The hollow arm of a bench instrument has an access opening in its floor. The cover closes it and anchors a flat cable that rolls inside.

Datum: the opening's front left corner, seen in plan; x along the arm, y towards the rear.
- Opening: 146 mm long and 25.5 deep, corner radius 3.2. Its rear side is open to a slot in which a carriage travels; nothing may project past y = 25.5.
- Seat: a ledge along the front only, 6.2 mm wide and 3 mm above the arm's underside, with M3 threads at x = 10, 93 and 136, y = 3.4.
- A holder passes 2.5 mm below the arm's underside.
- Cable clamp: stands inside on the cover, with two M3 x 6 screws driven from within at x = 92.5 and 105.5, y = 15. The clamp is 3 mm thick.
- Load: light tugs of the cable.
- Must come off for service.
- 400 a year.

Two things set the thickness. The clamp's screws have 6 - 3 = 3 mm left to bite, and the cover's outer face should be level with the arm. A 3 mm sheet does both: M3 gets six turns of thread in the cover itself, with no nuts to drop into the arm. The low heads of the cover's own screws, 1.65 mm high, then clear the passing holder by 0.85 mm.

The cover is held along its front edge only and reaches 19 mm out from the ledge towards the slot. At 3 mm it is stiff enough there for a cable's tug.

I cut it by laser from 5052 aluminium, then tap two holes. The outline follows the opening with 0.2 mm of play at the front and both ends, and stops level with the slot's edge, so the carriage's way stays clear. Three 3.4 mm holes take the fixing screws.

The part in CadQuery (millimetres):

```python
"""Arm cover. The brief's datum, the opening's front left corner, lies at x = 22, y = -24 here; z = 0 is the arm's underside, and z runs up into the arm."""

import cadquery as cq

CLEAR = {2.5: 2.9, 3: 3.4, 4: 4.5, 5: 5.5}


def pair(middle, span):
    return middle - span / 2, middle + span / 2


NARROW_STRAP = (7, 13, 6)
ARM_SKIN = 3
X_RAIL_Y = 7
ARM_SLOT_W = 11
HATCH_X, HATCH_Y, HATCH_R, HATCH_PLAY = (22, 168), (-24, X_RAIL_Y - ARM_SLOT_W / 2), 3.2, 0.2  # the floor opens here for belt and ribbon
HATCH_SPOTS = [(x, -20.6) for x in (32, 115, 158)]
HATCH_STRAP_AT = (121, -9)
HATCH_STRAP_SPOTS = [(x, HATCH_STRAP_AT[1]) for x in pair(HATCH_STRAP_AT[0], NARROW_STRAP[1])]

result = (
    cq.Workplane("XY", origin=(HATCH_X[0] + HATCH_PLAY, HATCH_Y[0] + HATCH_PLAY, 0))
    .box(
        HATCH_X[1] - HATCH_X[0] - 2 * HATCH_PLAY,
        HATCH_Y[1] - HATCH_Y[0] - HATCH_PLAY,
        ARM_SKIN,
        centered=False,
    )
    .edges("|Z")
    .fillet(HATCH_R)
    .faces(">Z")
    .workplane(origin=(0, 0, 0))
    .pushPoints(HATCH_SPOTS)
    .hole(CLEAR[3])
    .faces(">Z")
    .workplane(origin=(0, 0, 0))
    .pushPoints(HATCH_STRAP_SPOTS)
    .hole(3)
)
```
